- Job: close the upper end of a folded enclosure body and form the top edge of its door opening, in a shop with dripping oil.
- Datum: centre of the body's back, outer face; x is up, z toward the door. The wall's outer face is at x = 203.2 mm and the front face at z = 203.2 mm.
- It is welded between the body's sides, 402.4 mm apart inside, and stands on the back at z = 2 mm. The inside corners there have a 2 mm radius.
- The sides' collars have their inner faces at y = -146 and 185 mm. Their out-turned crests reach y = -155 and 194 mm, and both stop at x = 173 mm. Their front flanges are mitred from x = 173 mm, y = -150 and 189 mm, out to x = 199.2 mm, y = -199.2 and 199.2 mm.
- The door's gasket covers x = 168 to 180 mm and seals at z = 223.2 mm.
- A mounting plate reaching x = 156 mm must pass, with finger room.
- 3,000 a year.

This wall has to continue the body's raised rim without a gap, so it takes the same section: a flange, a 20 mm collar and a crest turned outward to shed drips. Laser-cut 2 mm DC01 with three bends does that, and it welds and coats with the rest.

The opening's edge goes at x = 169 mm, 13 mm clear of the mounting plate. The crest runs 9 mm out to 178 mm, so the gasket overlaps its edge by 2 mm.

The panel is 402.4 mm wide to drop between the sides, and its two rear corners are rounded 2 mm to sit in the body's bends. The collar ends between the side collars. The crest runs on past them to y = -155 and 194 mm and fills the corner that they leave open. The front flange is mitred at both ends for a seam that can be dressed flat.

CAD program (FreeCAD, mm):

```python
"""Top wall."""

import FreeCAD as App
import Part
from FreeCAD import Vector

SIDE, DEPTH = 406.4, 203.2
T = 2
BEND_R = 2
CORNER = BEND_R + T
HALF = SIDE / 2
OPEN_L, OPEN_W, OPEN_Y = 338, 331, 19.5  # clear opening, set over toward the hinge; its crest lies under the gasket
OPEN_X, OPEN_FRONT, OPEN_BACK = OPEN_L / 2, OPEN_Y - OPEN_W / 2, OPEN_Y + OPEN_W / 2
LIP_H, CREST = 20, 9  # collar round the opening and its out-turned edge


def rim(edge):
    """Middle line of front flange, collar and crest, from the wall to this edge of the opening."""
    s = 1 if edge > 0 else -1
    flange, crest = DEPTH - T / 2, DEPTH + LIP_H - T / 2
    return [(s * (HALF - T / 2), flange), (edge + s * T / 2, flange), (edge + s * T / 2, crest), (edge + s * CREST, crest)]


WALL_LINE = [(HALF - T / 2, T)] + rim(OPEN_X)


def bent(line, t=T, r=BEND_R):
    """Section of a sheet that is bent at the corners of its middle line."""
    points = [Vector(x, 0, z) for x, z in line]
    runs = [(b - a).normalize() for a, b in zip(points, points[1:])]
    radius = r + t / 2
    edges, starts, ends = [], [], []
    for side in (t / 2, -t / 2):

        def shifted(point, run):
            return point + Vector(-run.z, 0, run.x) * side

        last = shifted(points[0], runs[0])
        starts.append(last)
        for p, a, b in zip(points[1:-1], runs, runs[1:]):  # square bends
            centre = p + (b - a) * radius
            bend_start = shifted(p - a * radius, a)
            bend_middle = shifted(centre + (a - b).normalize() * radius, (a + b).normalize())
            bend_end = shifted(p + b * radius, b)
            edges.append(Part.LineSegment(last, bend_start).toShape())
            edges.append(Part.Arc(bend_start, bend_middle, bend_end).toShape())
            last = bend_end
        end = shifted(points[-1], runs[-1])
        edges.append(Part.LineSegment(last, end).toShape())
        ends.append(end)
    edges.append(Part.LineSegment(*starts).toShape())
    edges.append(Part.LineSegment(*ends).toShape())
    return Part.Face(Part.Wire(Part.sortEdges(edges)[0]))


tip, lip = HALF - CORNER, OPEN_X + CORNER

section = bent(WALL_LINE).translated(Vector(0, T - HALF, 0))
wall = section.extrude(Vector(0, 2 * (HALF - T), 0))
foot = [e for e in wall.Edges if abs(e.CenterOfMass.z - T) < 0.01 and e.Length < 2 * T]
wall = wall.makeFillet(BEND_R, foot)

for s, edge in ((-1, OPEN_FRONT), (1, OPEN_BACK)):
    # mitre of the front flange
    corners = [(HALF, s * HALF), (HALF, s * tip), (tip, s * tip), (lip, edge + s * CORNER), (lip, s * HALF)]
    outline = Part.makePolygon([Vector(x, y, DEPTH - CORNER) for x, y in corners + corners[:1]])
    mitre = Part.Face(outline).extrude(Vector(0, 0, CORNER))
    # the collar fits between those of the body's sides
    y = min(edge, edge + s * SIDE)
    collar_end = Part.makeBox(CORNER, SIDE, LIP_H + T, Vector(OPEN_X, y, DEPTH - T))
    # the crest closes the corner
    crest_end = Part.makeBox(2 * CREST, SIDE, LIP_H, Vector(OPEN_X - CREST, y + s * CREST, DEPTH))
    wall = wall.cut(mitre).cut(collar_end).cut(crest_end)

result = wall.removeSplitter()
Part.show(result)
```
